The owner of a motorcycle sets its rear spring with a threaded ring on an M42 x 1 sleeve, and a second ring, this one, is jammed on top of it to hold the setting. The lower ring is 60 mm across, with a flat upper face from 48.5 mm outward.

The tool is a hook spanner for rings of about 60 mm, with a nose 5 mm wide and 2.5 mm high, used through a small gap beside the frame. Hand tightening reaches 34 N m. Everything must stay within 80 mm diameter. The thread sits in spray and road salt on a chromed steel sleeve, and must come free again after years. Make 60,000 a year.

A flat ring does this job, so it is blanked from 3 mm sheet, pierced and threaded. Three pitches of thread have to carry the whole jamming force, and for that I take C45 rather than a mild steel.

The outside is 60 mm, the same as the ring below, so one spanner fits both. Twelve slots, 6 mm wide and 3 mm deep, give a new grip every 30 degrees, which is what the small gap needs. Between the slots' roots and the 42 mm thread there is still 6 mm of metal. The slots' corners have 1 mm radii, which spare the blanking tool and the owner's hands.

Chrome, as on the sleeve, keeps unlike metals out of the wet thread.

The model, in FreeCAD:

```python
"""Lock ring."""

import FreeCAD as App
import Part
from FreeCAD import Vector

SLEEVE_D = 42
RING_D = 60
RING_T = 3
RING_R = 1
SLOTS = 12
SLOT_W = 6
SLOT_DEPTH = 3

ring = Part.makeCylinder(RING_D / 2, RING_T)

slot = Part.makeBox(
    2 * SLOT_DEPTH, SLOT_W, RING_T,
    Vector(RING_D / 2 - SLOT_DEPTH, -SLOT_W / 2, 0),
)  # for a hook spanner
ring = ring.cut([
    slot.rotated(Vector(0, 0, 0), Vector(0, 0, 1), i * 360 / SLOTS)
    for i in range(SLOTS)
])

upright = [e for e in ring.Edges if e.BoundBox.ZLength > RING_T / 2]
ring = ring.makeFillet(RING_R, upright)

ring = ring.cut(Part.makeCylinder(SLEEVE_D / 2, RING_T))

result = ring
Part.show(result)
```
